This is the top of a toddler's levelling bowl: two small hands carry everything by it, and a parent twists the lower bowl off it for washing at 70 °C. Heights are from the pivot axis.

A gimbal sweeping 47.8 mm radius turns in it on two opposite 4 mm pins with 6 mm domed heads, 51 to 52.5 mm from the centre, put in from below. The lower bowl then closes the pin seats with its rim, 50.4 mm in outside radius, at −2.15 mm. Its neck is 51.2 mm in radius, with four lugs 8 mm wide, 2.4 mm high and 1.7 mm proud, centred at −5.4 mm, and four ribs of 2 mm radius, 0.9 mm proud, midway between. It locks after a 14 degree twist. Allow 50 N downward, shared by both hands, and 200 mm across; 200,000 a year.

Everything enters from below, so the ring is a flange with a skirt under it, moulded in polypropylene. The pin seats open downward in the line of draw, and their lips stand in front of the heads.

The skirt is about 3 mm thick and 51.6 mm in inside radius, which leaves the neck 0.4 mm to flex. Four channels admit the lugs, then slots lead them up a 0.6 mm ramp onto rails 3.7 mm high, overlapped by about 1.2 mm. The slots pass right through the skirt, so four straight slides form them. Grooves take the ribs, which interfere by about 0.45 mm on the way.

For the hands there are two openings, about 57 by 23 mm, each closed by a bar about 9 mm wide with 1 mm rounds toward the opening. The ring measures 176 mm across them. The lobed flange is hollowed to about 3.3 mm, since solid lobes would sink as they cool.

The model, in CadQuery:

```python
"""Handle ring."""

from math import cos, radians, sin, tan

import cadquery as cq

WALL = 2
DRAFT = 1
SLOPE = tan(radians(DRAFT))
RIM_Z = 7
GIMBAL_R = 44.5
PIN_D = 4
HEAD_D, HEAD_ROUND = 6, 0.3
SEAT_D, POCKET_D = PIN_D + 0.3, HEAD_D + 0.5
END_FLOAT = 0.3  # at each tip
RING_TIP, RING_HEAD, RING_DOME = 52.5, 1.5, 1  # outward pins
RING_LIP = RING_TIP - RING_HEAD - 2 * END_FLOAT  # more play, so that held on edge the gimbal spins on its lower tip alone
LEDGE_Z = -SEAT_D / 2  # here the lower bowl's rim meets the ring and closes the pivot seats
NECK_R = 51.2
LUGS, TWIST = 4, 14
LUG_W = 8
LUG_H = 2.4
LUG_OUT = 1.7
LUG_Z = -5.4  # its middle, on the bowl's parting line
PLAY, RAIL_PLAY, RAMP_DROP = 0.3, 0.2, 0.6
RIB_OUT = 0.9
GROOVE_R = 3
RIB_ANGLE = 180 / LUGS  # midway between the lugs
SKIRT_R = NECK_R + 0.4  # inside, with room for the neck to flex
SKIRT_WALL, SKIRT_Z, SKIRT_ROUND, SKIRT_CHAMFER = 3, -10.5, 0.7, 0.4
FLANGE_WALL = 3.3
DECK_Z, EDGE_Z, EDGE_ROUND = 2, -1, 0.5
COLLAR_R, COLLAR_TAPER, COLLAR_ROUND = 53.8, 10, 1.8
BORE_R, BORE_ROUND = 49, 1
THROAT_Z, BORE_TAPER = 5.8, 6  # below this the bore widens
PAD_X, PAD_W = BORE_R + 0.1, 9  # the lips of the pivot seats
NOTCHES = [(-56, 59, 68.5, 80.5, 3.5), (-10, 59, 74, 81, 3.5), (44, 59, 75, 81, 4.5), (90, 56, 61.5, 68.5, 3.5)]
SWELLS = [(1, 7.5, 2), (1, 8, 2.5), (8, 9, 0.5), (1, 5.5, 1)]
BLEND = 0.12  # rounds the notches
DIMPLE_X, DIMPLE_Y, DIMPLE_Z = 46, -45.5, 2.2
DIMPLE_R, DIMPLE_TAPER, DIMPLE_ROUND = 9, 30, 0.6
OPENING = [(63, -10.5), (71.5, -9), (77.5, 0), (79, 15), (76, 29), (69, 40), (59, 46), (51.5, 46.5),
           (49, 42), (53.5, 34.5), (54.5, 28), (54, 21), (56, 13), (59.5, 5.5), (60, -2), (59.5, -7.5)]
OPENING_FLARE, OPENING_ROUND = (1.06, 1.03, 1), 1  # it widens upward, for draft


def pin_section(root_x, head_x, tip_x, dome, neck_d, head_d, nose):
    """Half the section of a pin on x with a domed head; with larger sizes and a blunter nose, of its seat."""
    return (
        cq.Workplane()
        .moveTo(tip_x, 0)
        .lineTo(root_x, 0)
        .lineTo(root_x, neck_d / 2)
        .lineTo(head_x, neck_d / 2)
        .lineTo(head_x, head_d / 2 - HEAD_ROUND)
        .tangentArcPoint((HEAD_ROUND, HEAD_ROUND))
        .lineTo(tip_x - dome, head_d / 2)
        .bezier([(tip_x, nose), (tip_x, 0)], includeCurrent=True)
        .wire()
    )


def seats(root_x, lip_x, floor_x, dome, neck_d, depth):
    """Two opposite seats on x for headed pins, round above the axis and open downward."""
    section = pin_section(root_x, lip_x, floor_x, dome, neck_d, POCKET_D, POCKET_D / 4)
    vault = section.revolve(180, (0, 0, 0), (1, 0, 0))
    trough = section.toPending().extrude(-depth).mirror("XZ", union=True)
    return trough.union(vault).mirror("YZ", union=True)


def arch(angle, foot, crest, edge, top, inset):
    """A radial section through deck and lobe; with an inset, through the hollow under them."""
    foot, edge, top, deck = foot + inset / 4, edge - inset, top - inset, DECK_Z - inset
    hub, low = BORE_R + 1, EDGE_Z - 0.3 - inset / 5
    a = radians(angle)
    outline = (
        cq.Workplane(cq.Plane((0, 0, 0), (cos(a), sin(a), 0), (sin(a), -cos(a), 0)))
        .moveTo(edge, low)
        .lineTo(hub, low)
        .lineTo(hub, deck)
        .lineTo(foot, deck)
        .bezier([(foot + 1.5, deck), (foot + 0.35 * (crest - foot), top), (crest, top)], includeCurrent=True)
        .bezier([(crest + 0.55 * (edge - crest), top), (edge - 0.5, (top + low) / 2), (edge, low)], includeCurrent=True)
        .wire()
        .val()
        .clean()  # one smooth curve over the crest
    )
    return cq.Face.makeFromWires(outline)


def between(a, b, share):
    return [p + (q - p) * share for p, q in zip(a, b)]


def spans():
    """The seven lobes and the rounded notches between them, each a parabola in the section's sizes: start, corner, end."""
    notches = [(-180 - angle, *sizes) for angle, *sizes in reversed(NOTCHES)] + NOTCHES
    lobes = []
    for first, last, swell in zip(notches, notches[1:], SWELLS[:0:-1] + SWELLS):
        peak = [middle + 2 * more / (1 + BLEND) for middle, more in zip(between(first, last, 0.5), (0, 0, *swell))]
        lobes.append((between(first, peak, BLEND), peak, between(last, peak, BLEND)))
    angle, *sizes = lobes[0][0]
    starts = [lobe[0] for lobe in lobes[1:]] + [(angle + 360, *sizes)]
    return lobes + [(lobe[2], notch, start) for lobe, notch, start in zip(lobes, notches[1:], starts)]


def flange(inset=0):
    """Deck, lobes and dimples as a solid; with an inset, the hollow under them."""
    floor_r = DIMPLE_R + inset * tan(radians(45 - DIMPLE_TAPER / 2))
    body = cq.Workplane()
    for start, corner, end in spans():
        rows = [between(between(start, corner, u), between(corner, end, u), u) for u in (0, 0.25, 0.5, 0.75, 1)]
        body = body.union(cq.Solid.makeLoft([arch(*row, inset).outerWire() for row in rows]))
    dimples = [
        cq.Solid.makeCone(floor_r, floor_r + RIM_Z * tan(radians(DIMPLE_TAPER)), RIM_Z,
                          cq.Vector(x, DIMPLE_Y, DIMPLE_Z - inset))
        for x in (DIMPLE_X, -DIMPLE_X)
    ]
    body = body.cut(cq.Workplane().newObject(dimples))
    floor = cq.Face.makePlane(4 * BORE_R, 4 * BORE_R, cq.Vector(0, 0, EDGE_Z), cq.Vector(0, 0, 1))
    return body.split(floor).solids().filter(lambda s: s.Center().z > EDGE_Z).clean()


def grip_openings():
    narrow = cq.Face.makeFromWires(cq.Workplane().spline(OPENING, periodic=True).wire().val())
    center = narrow.Center()
    fx, fy, fz = OPENING_FLARE
    wide = narrow.transformGeometry(cq.Matrix([
        [fx, 0, 0, (1 - fx) * center.x],
        [0, fy, 0, (1 - fy) * center.y],
        [0, 0, fz, RIM_Z + 1],
    ]))
    low = narrow.moved(cq.Location(cq.Vector(0, 0, EDGE_Z - 1)))
    opening = cq.Solid.makeLoft([low.outerWire(), wide.outerWire()])
    return cq.Workplane(obj=opening).mirror("YZ", union=True)


def touches(edge, body):
    """Whether the middle of an edge lies on a body."""
    return body.val().distance(cq.Vertex.makeVertex(*edge.positionAt(0.5).toTuple())) < 0.01


def ring_top():
    """The handle ring as it shows from above, still solid underneath."""
    top = flange().faces("%CONE").edges("%BSPLINE").fillet(DIMPLE_ROUND)
    top = top.newObject([top.faces("<Z").val().outerWire()]).edges().fillet(EDGE_ROUND)

    openings = grip_openings()
    top = top.cut(openings)
    top = top.edges().filter(lambda e: e.BoundingBox().zmin > 0 and touches(e, openings)).fillet(OPENING_ROUND)

    top = top.union(
        cq.Workplane(origin=(0, 0, EDGE_Z)).circle(COLLAR_R).extrude(RIM_Z - EDGE_Z, taper=COLLAR_TAPER)
    )
    collar = max(top.faces("%CONE").vals(), key=lambda f: f.Area())
    top = top.newObject([collar]).edges("not %LINE").fillet(COLLAR_ROUND)

    top = top.cut(cq.Workplane(origin=(0, 0, THROAT_Z)).circle(BORE_R).extrude(RIM_Z))
    return top.newObject([top.faces(">Z").val().innerWires()[0]]).edges().fillet(BORE_ROUND)


def ring_shell():
    """The same, hollowed, with the grip openings rounded underneath as well."""
    openings = grip_openings()
    return (
        ring_top()
        .cut(flange(FLANGE_WALL))
        .edges()
        .filter(lambda e: e.positionAt(0.5).z < DECK_Z and touches(e, openings))
        .fillet(OPENING_ROUND)
    )


def ring_skirt():
    """The skirt under the deck, still solid, with a rounded root and a broken lower edge."""
    r, root_z = SKIRT_R + SKIRT_WALL, EDGE_Z + SKIRT_ROUND / 10
    low_r = r - (root_z - SKIRT_Z) * SLOPE
    return (
        cq.Workplane("XZ")
        .moveTo(0, SKIRT_Z)
        .lineTo(low_r - SKIRT_CHAMFER, SKIRT_Z)
        .lineTo(low_r + SKIRT_CHAMFER * SLOPE, SKIRT_Z + SKIRT_CHAMFER)
        .lineTo(r, root_z)
        .lineTo(r + 1, root_z)
        .lineTo(r + 1, 0)
        .lineTo(0, 0)
        .close()
        .revolve()
        .edges(cq.selectors.RadiusNthSelector(-2))
        .fillet(SKIRT_ROUND)
    )


def ring_bore():
    """The way through the ring, open downward: socket with its entry channels and detent grooves, ledge, pivot seats and throat."""
    socket_r = SKIRT_R + (LEDGE_Z - SKIRT_Z) * SLOPE
    ledge_r = BORE_R + (THROAT_Z - LEDGE_Z) * tan(radians(BORE_TAPER))
    channel_h = LUG_Z + LUG_H / 2 + PLAY - SKIRT_Z
    lean = channel_h * SLOPE
    pad_lean = (THROAT_Z - LEDGE_Z) * SLOPE
    bore = (
        cq.Workplane("XZ")
        .moveTo(0, SKIRT_Z)
        .lineTo(socket_r + SKIRT_CHAMFER, SKIRT_Z)
        .lineTo(socket_r, SKIRT_Z + SKIRT_CHAMFER)
        .lineTo(SKIRT_R, LEDGE_Z)
        .lineTo(ledge_r, LEDGE_Z)
        .lineTo(BORE_R, THROAT_Z)
        .lineTo(0, THROAT_Z)
        .close()
        .revolve()
    )
    pads = (
        cq.Workplane(origin=(PAD_X + WALL, 0, THROAT_Z))
        .rect(2 * WALL, PAD_W)
        .workplane(offset=LEDGE_Z - THROAT_Z)
        .rect(2 * (WALL - pad_lean), PAD_W - 2 * pad_lean)
        .loft()
        .mirror("YZ", (0, 0, 0), union=True)
    )
    channels = (
        cq.Workplane(origin=(0, 0, SKIRT_Z))
        .polarArray(NECK_R, 0, 360, LUGS)
        .rect(2 * (LUG_OUT + PLAY + lean), LUG_W + 2 * (PLAY + lean))
        .extrude(channel_h, taper=DRAFT)
    )
    bore = bore.cut(pads).union(seats(GIMBAL_R, RING_LIP, RING_TIP + END_FLOAT, RING_DOME, SEAT_D, -LUG_Z)).union(channels)
    for angle in (RIB_ANGLE, RIB_ANGLE + TWIST):  # where the ribs go in, and where they lock
        bore = bore.union(
            cq.Workplane(origin=(0, 0, SKIRT_Z))
            .polarArray(NECK_R + RIB_OUT - GROOVE_R, angle, 360, LUGS)
            .circle(GROOVE_R + lean)
            .extrude(channel_h, taper=DRAFT)
        )
    return bore


def lug_slots(reach=SKIRT_R + 2 * SKIRT_WALL):
    """The slots through the skirt. From the entry channel, each floor ramps up to the rail; the far end stops the lug."""
    top, rail = LUG_Z + LUG_H / 2 + PLAY, LUG_Z - LUG_H / 2 - RAIL_PLAY
    entry = LUG_W / 2 + PLAY
    seat = (NECK_R + LUG_OUT) * sin(radians(TWIST))
    half = LUG_W / 2 * cos(radians(TWIST)) + PLAY
    slot = (
        cq.Workplane("YZ", origin=(GIMBAL_R, 0, 0))
        .moveTo(-entry, top)
        .lineTo(-entry, rail - RAMP_DROP)
        .lineTo(entry, rail - RAMP_DROP)
        .lineTo(seat - half, rail)
        .lineTo(seat + half, rail)
        .lineTo(seat + half, top)
        .close()
        .extrude(reach - GIMBAL_R)
    )
    return [slot.rotate((0, 0, 0), (0, 0, 1), i * 360 / LUGS) for i in range(LUGS)]


ring = ring_shell().union(ring_skirt()).cut(ring_bore())
for slot in lug_slots():
    ring = ring.cut(slot)

result = ring
```
